This lid closes a pocket drone whose four fans blow down through the body. Datum: centre of the seam, z up, camera toward +y; mm.

- Match the lower half: outline 67.4 x 94.5, corners R16.7, bores 30.6 at (±17, ±30.55).
- Stay below z = 5.2, the top of the motors, since the drone is 10.6 high.
- Clear circuit parts up to z = 4.15 within x ±26.4, y ±13, others up to z = 3.7 within x ±29, y ±10, a board at z = 2.6 to x ±28.4, and cables up to z = 3.8 between the bores, to y = ±22. Press on soft heat pads at (0, 0) and (±13.4, ±10.4), whose tops lie at z = 4.6 when free.
- Take four M1.2 screws rising to z = 2.5 at (±31, ±19.8), and two posts, 2.4 across and 3.8 high, at (0, ±37.5), screwed from above.
- Admit a radio window in each long side, 23.8 long, with ears 35.2 x 5.8 on the seam, 1.2 deep, and a top rail 1.9 deep. Its tabs, 3.8 wide and 1.3 thick, reach 5.2 in from the edge at y = ±15, with 3 mm pegs at x = ±30.7, and clamp the lid onto the window's shelves, whose tops lie at z = 3.
- Leave half of the seat of a 7.8 mm camera window at +y and half of an 8 x 3 socket opening at -y. Behind the window, press on a soft camera mount, 8.6 wide and 5.6 long, whose top lies at z = 4.6 when free.
- Bear a 50 N fingertip at (20.5, 0).
- 20,000 a year.

The roof must be thin yet take a fingertip, so the lid is milled from 6061-T6 plate and anodised. Its top lies at z = 5.1 and its skin is 0.7 mm, which leaves 0.25 mm over the tallest parts. Clamped across the 29.7 mm between two ducts, the skin sinks about 0.00725 x 50 x 29.7²/2245 = 0.14 mm. The side windows weaken that clamping, so this needs a test.

Toward the inside of the case the duct walls are 0.8 mm, and each inlet has a 1 mm lip radius to lead the air in. Under the tabs the roof is 2.1 mm thick; their 1.3 mm recesses leave 0.8 mm to clamp on.

The two posts enter 2.5 mm sockets, which locate the lid. Above them 1.3 mm remains for countersunk heads. The four screws from below roll their thread in 1.1 mm holes. Most inside corners have a 1.05 mm radius, for a 2 mm cutter. Between the left and right ducts the pocket narrows to 1.8 mm, so there it needs a 1.5 mm cutter, 3 mm deep.

The part in CadQuery (millimetres):

```python
"""Upper shell. Its origin lies in the seam."""

import cadquery as cq

WIDTH, LENGTH, HEIGHT = 67.4, 94.5, 10.2
SEAM = HEIGHT / 2
SIDE_X, END_Y = WIDTH / 2, LENGTH / 2
CORNER_R = 16.7
FAN_X, FAN_Y = SIDE_X - CORNER_R, END_Y - CORNER_R
EDGE, SEAM_EDGE = 0.2, 0.1          # chamfers
SKIN, DUCT_WALL, SIDE_WALL, END_WALL = 0.7, 0.8, 0.9, 1.1
BAY_Y, SPINE_X, POCKET_R = 18, 15, 1.05
CEILING = HEIGHT - SKIN
FIT = 0.1
FAN_XY = [(-FAN_X, FAN_Y), (FAN_X, FAN_Y), (FAN_X, -FAN_Y), (-FAN_X, -FAN_Y)]
BORE, LIP_R = 30.6, 1
BORE_R = BORE / 2
DUCT_R = BORE_R + DUCT_WALL
SCREW_CLEAR = 1.3
SINK_D = 2.2
PILOT_D, PILOT_LEAD_IN = 1.1, 0.1   # the screws roll their own thread, 60% deep and without chips
CASE_SCREWS = [(x, y) for x in (-31, 31) for y in (-19.8, 19.8)]       # from below
CASE_PILOT = 3.3
TALL_POST_Y = 37.5
TALL_POST_D = 2.4
TALL_POST_Z = 8.9
TALL_POSTS = [(0, -TALL_POST_Y), (0, TALL_POST_Y)]
PAD_Z, PAD_X, PAD_FROM, PAD_TO = 8.1, 26.5, 24, 39.6            # pads inside the upper shell
NOTCH_L, EAR_L, EAR_H, EAR_R = 24, 35.4, 6, 2.5
FOOT_DEPTH = 1.3
RAIL_DEPTH = 2
RAIL_R = 1.5
TAB_Y, TAB_W, TAB_L, TAB_T = 15, 4, 5.3, 1.3
PEG_X = 30.7
PEG_HOLE_D = 3.2
TAB_SCREWS = [(x, y) for x in (-PEG_X, PEG_X) for y in (-TAB_Y, TAB_Y)]
WINDOW_SEAT_D = 8
WINDOW_SEAT_DEPTH = 0.55
LENS_HOLE_D = 6
USB_OPENING = (8, 3)
USB_TOP_R = 0.3


def cavity(bay_width):
    """The cross of free room between the ducts."""
    return (
        cq.Sketch()
        .rect(bay_width, 2 * BAY_Y)
        .rect(2 * SPINE_X, LENGTH - 2 * END_WALL)
        .clean()
        .push(FAN_XY)
        .circle(DUCT_R, mode="s")
        .reset()
    )


def upper_room():
    """The upper shell's pocket below its pads."""
    return (
        cavity(WIDTH - 2 * SIDE_WALL)
        .vertices()
        .filter(lambda v: abs(v.Center().x) > FAN_X / 2)    # the corners, none in the narrow of the spine
        .fillet(POCKET_R)
        .reset()
        .rect(WIDTH + 5, NOTCH_L)
        .clean()
    )


def upper_ceiling():
    """The upper shell's pocket between its pads."""
    return (
        cavity(2 * PAD_X)
        .rarray(1, PAD_FROM + PAD_TO, 1, 2)
        .rect(SPINE_X, PAD_TO - PAD_FROM, mode="s")
        .reset()
        .vertices()
        .fillet(POCKET_R)
        .reset()
        .rect(WIDTH + 5, NOTCH_L)
        .clean()
    )


def seam_openings(seam, bottom_r):
    """What both shells lose at the seam: the ears of the side pieces, the camera's seat and the socket's opening."""
    ears = (
        cq.Workplane(origin=(0, 0, seam))
        .pushPoints([(-SIDE_X, 0), (SIDE_X, 0)])
        .box(2 * FOOT_DEPTH, EAR_L, EAR_H)
        .edges("|X")
        .fillet(EAR_R)
    )
    usb = (
        cq.Workplane(origin=(0, -END_Y, seam))
        .box(USB_OPENING[0], 2 * END_WALL, USB_OPENING[1])
        .edges("|Y")
        .fillet(bottom_r)
    )
    camera = (
        cq.Workplane(origin=(0, END_Y, seam))
        .polyline([
            (0, -END_WALL),
            (LENS_HOLE_D / 2, -END_WALL),
            (LENS_HOLE_D / 2, -WINDOW_SEAT_DEPTH),
            (WINDOW_SEAT_D / 2, -WINDOW_SEAT_DEPTH),
            (WINDOW_SEAT_D / 2, -EDGE),
            (WINDOW_SEAT_D / 2 + 2 * EDGE, EDGE),
            (0, EDGE),
        ])
        .close()
        .revolve(360, (0, 0), (0, 1))
    )
    return ears.union(usb).union(camera)


top = cq.Workplane(origin=(0, 0, SEAM))
bottom = cq.Workplane(cq.Plane((0, 0, 0), (1, 0, 0), (0, 0, -1)))

body = (
    cq.Workplane()
    .rect(WIDTH, LENGTH)
    .extrude(SEAM)
    .edges("|Z")
    .fillet(CORNER_R)
    .faces("<Z")
    .edges()
    .chamfer(SEAM_EDGE)
    .faces(">Z")
    .edges()
    .chamfer(EDGE)
    .copyWorkplane(cq.Workplane())
    .pushPoints(FAN_XY)
    .circle(BORE_R)
    .cutBlind(SEAM)
    .faces(">Z")
    .edges("%CIRCLE")
    .edges(cq.selectors.RadiusNthSelector(0))
    .fillet(LIP_R)
)

body = body.cut(cq.Workplane().placeSketch(upper_room()).extrude(PAD_Z - SEAM))
body = body.cut(cq.Workplane().placeSketch(upper_ceiling()).extrude(CEILING - SEAM))

# Round-cornered notches in both long edges.
rails = (
    cq.Workplane(origin=(0, 0, SEAM))
    .pushPoints([(-SIDE_X, 0), (SIDE_X, 0)])
    .rect(2 * RAIL_DEPTH, NOTCH_L)
    .extrude(-SKIN)
    .edges("|Z")
    .fillet(RAIL_R)
)
tabs = (
    cq.Workplane(origin=(0, 0, SEAM))
    .pushPoints([(x, y) for x in (-SIDE_X, SIDE_X) for y in (-TAB_Y, TAB_Y)])
    .slot2D(2 * TAB_L, TAB_W)
    .extrude(-TAB_T)
)
body = body.cut(rails).cut(tabs).cut(seam_openings(0, USB_TOP_R))

# the posts of the lower shell locate it in these sockets
sockets = (
    cq.Workplane()
    .pushPoints(TALL_POSTS)
    .circle((TALL_POST_D + FIT) / 2)
    .extrude(TALL_POST_Z - SEAM)
)

result = (
    body.copyWorkplane(top)
    .pushPoints(TAB_SCREWS)
    .hole(PEG_HOLE_D, HEIGHT - PAD_Z)
    .cut(sockets)
    .copyWorkplane(top)
    .pushPoints(TALL_POSTS)
    .cskHole(SCREW_CLEAR, SINK_D, 90, HEIGHT - TALL_POST_Z)
    .copyWorkplane(bottom)
    .pushPoints(CASE_SCREWS)
    .cskHole(PILOT_D, PILOT_D + 2 * PILOT_LEAD_IN, 90, CASE_PILOT)
)
```
